Background: a toy dinosaur's lower jaw hangs open by its weight and is pushed shut when the toy is folded into a car.

Sizes in mm from the jaw's pivot, dinosaur upright, x to the tail, z up:
- It turns on a 1.5 steel pin, 23.4 long and knurled at one end. The pin runs freely in a link 17.9 wide.
- The head's inner walls are 12.1 from the middle.
- Open, it rests on the front of a fixed tongue, 9.6 wide, at x −4.6, from the pivot's height down to z −13.
- It closes by 26°, until it meets the link's front edge at x −6.8, z −1.9.
- A ramp 20 wide pushes the chin up from below.
- Behind it is the dinosaur's chest, with a front edge about 12 wide at x 3.8, z −5.1. The head, with link and jaw, can nod toward it by 6°, about a pin at x 8.6, z 13.1.
- A hand may put 15 N on the chin, in any direction.
- Yearly volume: 200,000.

The link fills the middle, so the jaw must straddle it: a hollow chin in front and two side arms outside the link. ABS, injection-moulded, gives this in one piece. The cavity leaves downward, and side cores form the pin's holes.

Between link and head there is about 3.1 mm on each side. The arms are 2.6 mm thick at the pin and grip the pin in 1.48 mm holes, so the pin turns in the link and not in the thin arms.

The chin's back wall is the open stop. It leans away from the tongue further down, so its top edge, 4.9 mm below the pin, touches first. With 15 N at the chin, 24.7 mm from the pin, the tongue pushes back there with about 370 / 4.9 = 76 N. Each arm then carries at most (76 + 15) / 2 = 46 N. The hole's lead-in leaves 2.4 mm of the arm to bear on the pin, which makes 46 / (1.5 × 2.4) = 13 MPa.

The rim is cut to meet the link's edge after 26°. Teeth stand along the front of the same rim.

The model, in CadQuery:

```python
"""Jaw."""

import math
import cadquery as cq

WALL = 1.4
RIB_DRAFT = 0.6
FAR = 130  # beyond every piece
SHAFT_TIGHT = 1.48
LEAD_IN = 0.3  # at the mouths of pin holes
SAG = 0.004  # between the sections of a lengthwise blend
JAW = [
    [(-22, 2.6, -11.2), (-22.1, 3.8, -10.9), (-22.2, 4.3, -10), (-22.4, 4.5, -3)],
    [(-17.6, 3.4, -15), (-19, 5.6, -13.4), (-20.9, 7.2, -10.3), (-21.1, 7.4, -3)],
    [(-14, 3.6, -15.6), (-14, 6, -14), (-14.5, 7.5, -9.8), (-14.5, 7.7, -3)],
    [(-8.5, 4, -11.5), (-8.5, 6.8, -10.6), (-9, 7.8, -8.6), (-9, 8, -3)],
    [(-4.8, 4, -9.3), (-4.8, 6.8, -8.9), (-4.7, 7.8, -7.6), (-4.5, 8, -3)],
]
JAW_SIDE = [
    [(-10, 7, 6), (-10, 7.2, -10.6), (-10, 7.6, -10.6), (-10, 7.8, -9), (-10, 8, 6)],
    [(-4.4, 7, 6), (-4.4, 7.2, -9.2), (-3.6, 10, -9.1), (-4, 11.6, -5.5), (-4, 11.9, 6)],
    [(2.3, 8.9, 6), (2.3, 9.1, -5.5), (2.3, 10.5, -5.5), (1.6, 11.7, -2.6), (1.6, 11.9, 6)],
    [(5.5, 8.9, 6), (5.3, 9.1, 0.5), (5.3, 10.5, 0.5), (5.4, 11.3, 1.6), (5.5, 11.5, 6)],
]
JAW_RIM = [(-23, -7.7), (-17.6, -8.2), (-17.1, -7.2), (-15.4, -7), (-14.9, -7.7), (-14.2, -7.6), (-13.7, -6), (-11, -5.6), (-10.3, -7.2), (-8.4, -6.8), (-7.6, -5.2), (-4.3, -4.4), (-3.8, 1.4), (2, 4.2), (4.2, 3.7), (5.7, 1)]
JAW_PIN_LENGTH = 23.4


def box(x0, x1, y0, y1):
    return [(x0, y0), (x1, y0), (x1, y1), (x0, y1)]


def doubled(half):
    """A whole outline or row from its half on the +y side, which runs from the middle outward."""
    return [(p[0], -p[1], *p[2:]) for p in half[::-1]] + list(half)


def grown(outline, by):
    """The outline with every side moved outward."""
    points = [cq.Vector(*p[:2]) for p in outline]
    sides = list(zip(points, points[1:] + points[:1]))
    sense = math.copysign(1, sum(a.cross(b).z for a, b in sides))
    ways = [(b - a).cross(cq.Vector(0, 0, sense)).normalized() for a, b in sides]
    return [(p + (m + n) * (by / (1 + m.dot(n)))).toTuple()[:2] for p, m, n in zip(points, ways[-1:] + ways, ways)]


def pad(outline, z0, z1, draft=RIB_DRAFT):
    """A prism along z that has the outline at z0 and narrows toward z1."""
    tip = grown(outline, -abs(z1 - z0) * math.tan(math.radians(draft)))
    wires = [cq.Wire.makePolygon([cq.Vector(x, y, z) for x, y in points], close=True) for points, z in ((outline, z0), (tip, z1))]
    return cq.Solid.makeLoft(wires, True)


def stretches(lines, blends):
    """The straight runs and the blends along a set of polylines, each as the shares that its poles take of the corners."""
    count = len(lines[0])
    steps = [sum(math.dist(line[k], line[k + 1]) for line in lines) / len(lines) for k in range(count - 1)]
    blends, out = [0, *blends, 0], []
    last = None
    for k, step in enumerate(steps):
        start, end = (min(b / step, 0.5) for b in blends[k : k + 2])
        if start + end > 0.9:
            start = end = 0.5
        if start:
            out.append([last, {k: 1}, {k: 1 - start, k + 1: start}])
        last = {k: end, k + 1: 1 - end}
        if start + end < 1:
            out.append([{k: 1 - start, k + 1: start}, last])
    return out


def flattened(row):
    """An end row moved along x into one plane."""
    points = [cq.Vector(p) for p in row]
    middle = sum(points, cq.Vector()) * (1 / len(points))
    normal = sum(((a - middle).cross(b - middle) for a, b in zip(points, points[1:] + points[:1])), cq.Vector())
    return [p - cq.Vector((p - middle).dot(normal) / normal.x, 0, 0) for p in points]


def mixed(points, shares):
    """The point that takes these shares of the given points."""
    return sum((points[k] * share for k, share in shares.items()), cq.Vector())


def sections(rows, runs):
    """The rows of corners at the ends of the straight runs and, closely spaced, along the blends."""
    columns = list(zip(*rows))
    out = [rows[0]]
    for run in runs:
        poles = [[mixed(column, shares) for column in columns] for shares in run]
        if len(poles) == 2:
            out.append(poles[1])
            continue
        bend = max((a - b * 2 + c).Length for a, b, c in zip(*poles))
        spans = max(1, math.ceil(math.sqrt(bend / (4 * SAG))))
        for k in range(1, spans + 1):
            t = k / spans
            out.append([a * (1 - t) ** 2 + b * (2 * t * (1 - t)) + c * t**2 for a, b, c in zip(*poles)])
    return out


def faceted(rows, along, across):
    """A body lofted through rows of corners, flat at both ends and between its first and last corners.
    along and across: how far the crease at each inner row and at each inner corner is blended; 0 leaves it sharp, and a large blend gives a flowing curve."""
    rows = [[cq.Vector(p) for p in row] for row in (flattened(rows[0]), *rows[1:-1], flattened(rows[-1]))]
    plain = [[p.toTuple() for p in row] for row in rows]
    lengthwise, crosswise = stretches(list(zip(*plain)), along), stretches(plain, across)
    rows = sections(rows, lengthwise)
    outlines = [[cq.Edge.makeBezier([mixed(row, shares) for shares in run]) for run in crosswise] for row in rows]
    faces = [cq.Face.makeRuledSurface(a, b) for one, other in zip(outlines, outlines[1:]) for a, b in zip(one, other)]
    for k in (0, -1):
        shut = cq.Edge.makeLine(rows[k][-1], rows[k][0])
        faces.append(cq.Face.makeFromWires(cq.Wire.assembleEdges([*outlines[k], shut])))
    base = [row[0] for row in rows] + [row[-1] for row in rows[::-1]]
    faces.append(cq.Face.makeFromWires(cq.Wire.makePolygon(base, close=True)))
    return cq.Solid.makeSolid(cq.Shell.makeShell(faces))


def inset(rows, wall, shut=(False, False)):
    """The rows of the room inside a wall. An end that isn't shut stays open."""
    rows = [[cq.Vector(p) for p in row] for row in rows]
    last, width = len(rows) - 1, len(rows[0])
    facets = {(i, j): (rows[i + 1][j + 1] - rows[i][j]).cross(rows[i][j + 1] - rows[i + 1][j]) for i in range(last) for j in range(width - 1)}
    sense = -math.copysign(1, sum(n.z for n in facets.values()) * (rows[1][width // 2].z - rows[1][0].z))
    out = []
    for i, row in enumerate(rows):
        out.append([])
        for j, corner in enumerate(row):
            normals = [facets[a, b].normalized() * sense for a in (i - 1, i) for b in (j - 1, j) if (a, b) in facets]
            if i in (0, last) and shut[i > 0]:
                cap = (row[width // 2] - row[0]).cross(row[-1] - row[0]).normalized()
                normals.append(cap * math.copysign(1, cap.x * (-1 if i else 1)))
            move = cq.Vector()
            for _ in range(8):
                move += sum((n * (wall - n.dot(move)) for n in normals), cq.Vector()) * (1 / len(normals))
            out[-1].append((corner.x + move.x, corner.y + move.y, corner.z + move.z * (0 < j < width - 1)))
    return out


def hollow(rows, along, across, shut=(False, False), wall=WALL):
    """The outer body and the room inside it, from half rows."""
    rows, across = [doubled(row) for row in rows], across[::-1] + across
    return faceted(rows, along, across), faceted(inset(rows, wall, shut), along, across)


outer, inner = hollow(JAW, [0.8, 1, 0.5], [1.2, 0.6, 0.4], (True, True))
side = faceted(JAW_SIDE, [2.5, 2], [0, 0.5, 0.5])
skin = (
    cq.Workplane(obj=outer)
    .union(cq.Workplane(obj=side))
    .union(cq.Workplane(obj=side.mirror("XZ")))
    .cut(cq.Workplane(obj=pad(doubled([(-4.2, 7), (-3, 9.4), (8, 9.4)]), -12, -4)))  # clears the chest in the nod
)

above_rim = (
    cq.Workplane("XZ")
    .polyline([(-FAR, FAR), (-FAR, JAW_RIM[0][1]), *JAW_RIM, (FAR, JAW_RIM[-1][1]), (FAR, FAR)])
    .close()
    .extrude(FAR, both=True)
)

# the pin hole across, with a lead-in where it leaves each wall
mouth = JAW_PIN_LENGTH / 2 + 0.15
r = SHAFT_TIGHT / 2
half = [(r, mouth - LEAD_IN), (r + LEAD_IN + 0.1, mouth + 0.1), (r + LEAD_IN + 0.1, FAR / 2), (0, FAR / 2)]
hole = (
    cq.Workplane("XY")
    .polyline([(x, -y) for x, y in half[::-1]] + half)
    .close()
    .revolve(360, (0, 0, 0), (0, 1, 0))
)

result = (
    skin.cut(above_rim)
    .cut(cq.Workplane(obj=pad(box(-4.9, 8, -9.2, 9.2), 7, -4.9)))  # between the side arms
    .cut(cq.Workplane(obj=inner))
    .cut(hole)
)
```
